The lid closes the end of a pneumatic valve's air cylinder, and is also the stop for the piston when the valve opens. It comes off whenever the piston's seals are changed.

The cylinder is aluminium, 66 mm outside, with an M58 × 1 thread in the first 3.7 mm of its mouth. Below the thread the mouth is relieved to 58.3 mm, down to a shoulder 5.2 mm below the rim, where the bore narrows to 55.4 mm. The lid's inner face must come exactly level with that shoulder, because it sets the stroke. A flat silicone gasket, 58 mm inside and 1 mm thick, lies on the rim and should be squeezed to 0.8 mm.

Air at up to 6.9 bar pushes on the 58 mm circle with 2,642 mm² × 0.69 MPa = 1,820 N. The piston's 22 mm hub lands on the middle with up to 1,530 N, 100,000 times.

There is room for 35 mm beyond the rim. Fitters have a pin spanner with 4 mm pins 40 mm apart. The valve hangs on its piping, so weight matters, and it is baked at 150 °C. We make 400 a year.

Two things must be right at once: where the piston stops, and how hard the gasket is squeezed. A plug that lands on the cylinder's shoulder settles both. It is 6 mm long, and the shoulder is 5.2 mm down, so the rim always stops 0.8 mm above the cylinder. The gasket gets its 20% squeeze however hard the lid is tightened, and its softness can't shift the piston's stop.

I turn the lid from 6061-T6 and coat it with PTFE. The head is 66 mm across, flush with the cylinder, and 7 mm thick. With the solid plug below, the piston lands on 13 mm of metal.

The M58 × 1 thread is 4.5 mm long, and 3 mm of it engages. Taking half of that cylinder as metal, 1,820 N shears it at about 7 MPa. A 1.5 mm relief under the head lets the threading tool run out.

Two holes, 4.3 mm across and 4 mm deep, 40 mm apart, are for the pin spanner. Holes of 4 mm would leave its 4 mm pins no play, and the coating would narrow them further. They are blind, so no air escapes there.

The model, in FreeCAD:

```python
"""Lid. z = 0 is the head's underside, 0.8 mm above the cylinder's rim, and z points out of the cylinder.

CYL_L (the rim) and LID_SEAT (the shoulder) are heights from the cylinder's foot.
"""

import FreeCAD as App
import Part
from FreeCAD import Vector

EDGE = 0.3
CYL_D = 66
CYL_L = 52.4
LID_T = 7
LID_EDGE = 1
GASKET_GAP = 0.8
LID_THREAD = 58
LID_SEAT = 47.2
RELIEF = 1.5
KEY_D, KEY_DEEP, KEY_SPAN = 4.3, 4, 40                    # pin-spanner holes, with play for 4 mm pins and the coating
PLUG_L = CYL_L + GASKET_GAP - LID_SEAT


def disc(d, z0, z1, x=0):
    """A round boss, or a bore, from z0 to z1."""
    return Part.makeCylinder(d / 2, z1 - z0, Vector(x, 0, z0))


def rims(piece, *circles):
    """The round edges of these (diameter, z)."""
    return [e for e in piece.Edges if isinstance(e.Curve, Part.Circle) for d, z in circles
            if abs(2 * e.Curve.Radius - d) < 0.01 and abs(e.Curve.Center.z - z) < 0.01]


p = disc(CYL_D, 0, LID_T).multiFuse([
    disc(LID_THREAD - RELIEF, -RELIEF, 0),
    disc(LID_THREAD, -PLUG_L, -RELIEF),
]).removeSplitter()
p = p.makeChamfer(LID_EDGE, rims(p, (CYL_D, LID_T)))
p = p.makeChamfer(EDGE, rims(p, (CYL_D, 0)))
p = p.makeChamfer(2 * EDGE, rims(p, (LID_THREAD, -PLUG_L)))
for x in (-KEY_SPAN / 2, KEY_SPAN / 2):
    p = p.cut(disc(KEY_D, LID_T - KEY_DEEP, LID_T, x))

result = p
Part.show(result)
```
